If a robot's shoulder overruns its travel, a steel pin 16 mm across, moving on a 75 mm radius, must be caught at either end of an arc groove. The groove is 17 mm wide and 9.5 mm deep, with round ends and an M3 thread in the floor at the centre of each. When the pin is first touched, its centre should be 34 mm in a straight line from that thread. The part facing the groove passes 11 mm above its floor; the pin stands 10 mm out of that part and has a chamfered end. The drive's peak of 430 N m must be held without lasting damage; a full-speed runaway brings about 112 J, may ruin the catcher, and must not shear the pin at 42 kN. Each robot has two, which makes 600 a year.

The catcher has to be the weak member, so I make it of soft 1050-H14 aluminium (half-hard, with a yield of about 100 MPa; annealed, it would give way at about 30), laser-cut from 10 mm plate, then drilled and countersunk for one M3 screw, and milled at its end with a 16 mm cutter.

A round shoe, 16.7 mm across, fills the groove's end and passes the force into the casting, not into the screw. From it a nose reaches 26 mm toward the pin, to the bottom of its hollow end; with the pin's 8 mm radius that gives the 34 mm.

The nose is 11 mm wide. At peak torque it carries 430 / 0.075 = 5.7 kN over 110 mm², or 52 MPa, which the nose as a whole bears elastically. The round pin would still dent a flat end, by up to 0.1 mm, and miss "no lasting damage", so the end is hollowed to the pin's 8 mm radius, with the bottom of the hollow at 26 mm and its corners at 28.2 mm. The pin then bears on the full width and, since its chamfered end stays 1 mm off the floor, on about 8 mm of the thickness: 5.7 kN over 88 mm² is 65 MPa, about two thirds of the yield stress. Even a pin 0.2 mm under size presses, by Hertz's formula, with at most √(717 × 58 000 / (π × 632)) = 145 MPa, and such a contact yields only from about 170 MPa, so the need is met. The hollow is milled because a laser's cut through 10 mm isn't square enough to bear evenly. A nose that is fitted slightly askew is turned into line by the pin, against the friction of its one screw. In a runaway the nose shortens by an estimated 7 mm, so the mean force is 112 J / 7 mm = 16 kN. The force climbs as the nose swells, from about 11 kN, where 110 mm² yields at 100 MPa, to about 21 kN at the end. That is half the pin's strength; it is still to be tested. The width also leaves about 1 mm beside a straight nose in a curved groove. At 10 mm thick it clears the passing part by 1 mm.

The model, in build123d:

```python
"""J2 buffer."""

from typing import NamedTuple
from build123d import *

CENTRE = (0, 0)
LEAD_IN = 0.5
PITCH = {3: 0.5, 4: 0.7, 5: 0.8, 6: 1, 8: 1.25, 10: 1.5, 12: 1, 16: 1.5, 20: 1.5, 23: 1}
TAP_DRILL = {3: 2.5, 4: 3.3, 5: 4.2, 6: 5, 8: 6.8, 10: 8.5, 16: 14.5, 20: 18.5}
CLEAR = {3: 3.4, 4: 4.5, 5: 5.5, 6: 6.6, 8: 9}
SUNK_HEAD = 2.24  # ISO 10642: head across, in thread diameters


class Stop(NamedTuple):
    radius: float  # from the joint's axis
    angle: float  # where the pin stands in its groove with the arm upright and stretched
    d: float
    depth: float  # of the groove
    thread: int
    stud: float
    buffer: tuple = ()  # from its screw to the bottom of the hollow in its nose, width of the nose, thickness


J2_STOP = Stop(75, 90, 16, 9.5, 10, 20, (26, 11, 10))


def seat(way, at, spot=CENTRE):
    """A place on the face that looks along way ("+Y") at that coordinate; spot gives the other two, in their order."""
    axis = "XYZ".index(way[1])
    origin, out = list(spot), [0, 0]
    origin[axis:axis] = [at]
    out[axis:axis] = [1 if way[0] == "+" else -1]
    return Location(Plane(tuple(origin), x_dir=(0, 1, 0) if axis == 0 else (1, 0, 0), z_dir=tuple(out)))


def seats(way, at, spots):
    return [seat(way, at, spot) for spot in spots]


def spun(profile):
    """A solid of revolution about z from (radius, height) corners."""
    return Solid.revolve(Face(Wire.make_polygon([(r, 0, z) for r, z in profile])), 360, Axis.Z)


class Cut(NamedTuple):
    """A machined feature. The tool comes from way and cuts from top to floor, which are coordinates on that axis.

    Kinds: face, recess, bore (with a lead-in), in line (bored through another bore), back (a spot face behind a bore),
    side (a land behind an edge, cut by a disc from outside), groove, drill, counterbore, countersink, ream, tap.
    """
    name: str
    kind: str
    way: str
    top: float
    floor: float
    d: float  # for a face: twice its corner radius
    spots: list  # a face has two opposite corners; a groove its centre, radius and two angles
    blind: bool = False
    fine: float = 0  # the pitch of a fine thread
    through: float = 0  # the bore by which a disc gets to a back face, where that is much narrower than the face

    @property
    def pitch(self):
        return self.fine or PITCH[self.d]

    @property
    def tap_drill(self):
        return self.d - self.fine if self.fine else TAP_DRILL.get(self.d)


def cutters(cut):
    """The solids that a feature takes away."""
    r, h = cut.d / 2, abs(cut.top - cut.floor)
    if cut.kind == "face":
        (a, b), (c, d) = cut.spots
        plan = Face.make_rect(abs(c - a), abs(d - b))
        plan = plan.fillet_2d(r, plan.vertices())
        return [Solid.extrude(plan, (0, 0, h)).moved(seat(cut.way, cut.floor, ((a + c) / 2, (b + d) / 2)))]
    if cut.kind == "groove":
        centre, radius, start, end = cut.spots
        with BuildSketch(mode=Mode.PRIVATE) as slot:
            SlotArc(Edge.make_circle(radius, start_angle=start, end_angle=end), cut.d)
        return [Solid.extrude(slot.face(), (0, 0, h)).moved(seat("-Y", max(cut.top, cut.floor), centre))]
    core = cut.tap_drill / 2 if cut.kind == "tap" else round(cut.d - 0.2, 1) / 2
    deep = h + (2 * cut.pitch if cut.kind == "tap" else 1)
    lead = {"bore": LEAD_IN, "countersink": (SUNK_HEAD * cut.d - CLEAR.get(cut.d, 0)) / 2}.get(cut.kind)
    r = CLEAR[cut.d] / 2 if cut.kind == "countersink" else r
    mouth = [(r + lead, 0), (r, -lead)] if lead else [(r, 0)]
    point = [(core, -h), (core, -deep), (0, -deep - 0.6 * core)] if cut.blind else [(0, -h)]
    tool = spun([(0, 0), *mouth, (r, -h), *point])
    return [tool.moved(place * Rot(0, 0, 37)) for place in seats(cut.way, cut.top, cut.spots)]


def machine(cuts):
    """Takes the features from the part that is being built."""
    add([tool for cut in cuts for tool in cutters(cut)], mode=Mode.SUBTRACT)


def buffer_outline(stop):
    """A round shoe that fills the end of the stop groove, and the nose that the pin strikes, hollowed to the pin's radius."""
    pin_x = stop.buffer[0] + stop.d / 2  # the pin's centre at first touch
    with BuildSketch(mode=Mode.PRIVATE) as plan:
        Circle(stop.d / 2 + 0.35)
        Rectangle(pin_x, stop.buffer[1], align=(Align.MIN, Align.CENTER))
        with Locations((pin_x, 0)):
            Circle(stop.d / 2, mode=Mode.SUBTRACT)  # milled, to bear evenly
    return plan.face()


def buffer_screw(stop):
    return Cut("screw hole", "countersink", "+Z", stop.buffer[2], 0, 3, [CENTRE])


stop = J2_STOP

with BuildPart() as buffer:
    extrude(buffer_outline(stop), amount=stop.buffer[2])
    machine([buffer_screw(stop)])

result = buffer.part
```
